A laser scanner on an outdoor robot needs a stand that lifts it above the rear deck and shades it; 60 a year. The datum is the deck's flat top, with distances measured rearward from the first pair of fixing holes. Those are 38 mm to each side; a second pair is at 64 mm. The deck slopes down at 30 degrees from 30 mm on, and a 25 mm cable hole lies on the middle line at 4 mm. The scanner is 103 mm across, 72 mm high and weighs 0.83 kg. Its base belongs 114 mm up, with its axis at 90 mm, and has two M6 threads 32 mm apart across the robot. Its window runs from 14 to 62 mm above the base, and its lead leaves forward, 7 mm up. It must see to the rear and both sides. A passer-by may pull at the top with 200 N.

The shape is hollow, with a shelf, a cap and a foot in two planes. At 60 a year no mould pays for that, so it is printed in PA12 powder, with 2.5 mm walls, then sanded and painted.

The scanner slides in from behind under the cap and stands on a 5 mm shelf. The sides are cut away from 38 mm ahead of its axis, which leaves about 248 degrees of clear view. The cap is then held only at its front, so it is solid and 9 mm thick: 200 N at its rear edge gives 200 × 94 / 1,512 = 12 MPa.

A 56 mm well from below lets a key reach the scanner's screws before the tower is fitted, and lets the powder out. The lead passes a 22 mm door into the front of the tower and a 44 mm hatch in the floor.

Four 12 mm bosses take M4 inserts. A 200 N pull at the top puts about 200 N on the worst one.

The model, in build123d:

```python
"""Scanner tower. z is the height above the ground, and y runs rearward from the robot's middle.
The collar is the rear deck: its flat top is at z = 492, and the first pair of fixing holes at y = 288."""

import math
from build123d import *

SIDES = (1, -1)  # left, right
UP = (Align.CENTER, Align.CENTER, Align.MIN)
DOWN = (Align.CENTER, Align.CENTER, Align.MAX)
CLEAR = {3: 3.4, 4: 4.5, 5: 5.5, 6: 6.6, 8: 9, 10: 11}  # clearance holes
INSERT_D, INSERT_L, BOSS_D, BOSS_H = 5, 8, 12, 12  # M4 heat-set insert, and the boss that takes it
COLLAR_TOP = 492
SLOPE_Y = 318
SLOPE = 30
TOWER_FRONT, TOWER_Y, TOWER_R, TOWER_TOP, TOWER_WALL = 262, 378, 56, 688, 2.5
TOWER_CORNER_R, TOWER_BROW_R, TOWER_EDGE_R, TOWER_CHEEK_Y, TOWER_SHELF = 20, 40, 3, 340, 5
TOWER_SCREW_X, TOWER_SCREW_Y, TOWER_WELL = 38, (288, 352), 56
SCANNER_D = 103
SCANNER_Z = 606
SCANNER_H = 72
SCANNER_SCREWS = 32
TOWER_DOOR, TOWER_HATCH, TOWER_LEAD_Y = 22, 44, 292  # the lead's way forward into the tower, and down
HEIGHT = 1100


def cos(a):
    return math.cos(math.radians(a))


def tan(a):
    return math.tan(math.radians(a))


def on_tail(x, y):
    """The place on the collar's flat top or on its slope."""
    return Pos(x, y, COLLAR_TOP - max(y - SLOPE_Y, 0) * tan(SLOPE)) * Rot(-SLOPE * (y > SLOPE_Y), 0, 0)


TOWER_SEATS = [on_tail(s * TOWER_SCREW_X, y) for y in TOWER_SCREW_Y for s in SIDES]


def tower_outline(inset):
    with BuildSketch() as outline:
        with Locations((0, TOWER_FRONT + inset)):
            Rectangle(2 * (TOWER_R - inset), TOWER_Y - TOWER_FRONT - inset, align=(Align.CENTER, Align.MIN))
        fillet(outline.vertices().group_by(Axis.Y)[0], TOWER_CORNER_R - inset)
        with Locations((0, TOWER_Y)):
            Circle(TOWER_R - inset)
    return outline.face()


def tower_body(inset, floor):
    """The tower as a solid, its underside that far above the collar's top and slope."""
    back, bend = TOWER_Y + 2 * TOWER_R, SLOPE_Y + floor * tan(SLOPE / 2)
    with BuildPart() as body:
        with BuildSketch(Plane.YZ) as profile:
            Polygon((TOWER_FRONT + inset, COLLAR_TOP + floor), (bend, COLLAR_TOP + floor), (back, COLLAR_TOP + floor - (back - bend) * tan(SLOPE)),
                    (back, TOWER_TOP - inset), (TOWER_FRONT + inset, TOWER_TOP - inset), align=None)
            fillet(profile.vertices().group_by(Axis.Y)[-1].sort_by(Axis.X)[0], TOWER_BROW_R - inset)
        extrude(amount=2 * TOWER_R, both=True)
        extrude(tower_outline(inset), amount=HEIGHT, mode=Mode.INTERSECT)
    return body.part


with BuildPart() as room:
    add(tower_body(TOWER_WALL, TOWER_WALL / cos(SLOPE)))
    with Locations(*TOWER_SEATS):
        Cylinder(BOSS_D / 2, BOSS_H, align=UP, mode=Mode.SUBTRACT)
    with Locations((0, TOWER_Y, SCANNER_Z - TOWER_SHELF)):
        Box(200, SCANNER_D + 2 + 2 * TOWER_WALL, 200, align=UP, mode=Mode.SUBTRACT)
with BuildPart() as tower:
    add(tower_body(0, 0))
    fillet(tower.edges().filter_by(lambda e: e.center().Z > TOWER_TOP - TOWER_BROW_R + 1 and not (e.geom_type == GeomType.LINE and abs((e % 0).X) > 0.99)), TOWER_EDGE_R)
    add(room.part, mode=Mode.SUBTRACT)
    with BuildSketch(Plane.XY.offset(SCANNER_Z)):  # the scanner slides in from behind, under the cap
        with Locations((0, TOWER_Y)):
            Circle(SCANNER_D / 2 + 1)
        with Locations((0, TOWER_CHEEK_Y)):
            Rectangle(200, 200, align=(Align.CENTER, Align.MIN))
    extrude(amount=SCANNER_H + 1, mode=Mode.SUBTRACT)
    with Locations((0, TOWER_Y, SCANNER_Z)):
        with GridLocations(SCANNER_SCREWS, 0, 2, 1):
            Cylinder(CLEAR[6] / 2, 2 * TOWER_SHELF, align=DOWN, mode=Mode.SUBTRACT)
        Box(TOWER_DOOR, TOWER_Y - TOWER_LEAD_Y, TOWER_DOOR, align=(Align.CENTER, Align.MAX, Align.MIN), mode=Mode.SUBTRACT)
        with Locations((0, 0, -2 * TOWER_SHELF)):
            Cylinder(TOWER_WELL / 2, 300, align=DOWN, mode=Mode.SUBTRACT)
    with Locations(on_tail(0, TOWER_LEAD_Y)):
        Cylinder(TOWER_HATCH / 2, 4 * TOWER_WALL, mode=Mode.SUBTRACT)
    with Locations(*TOWER_SEATS):
        Cylinder(INSERT_D / 2, 2 * (INSERT_L + 1.5), mode=Mode.SUBTRACT)

result = tower.part
```
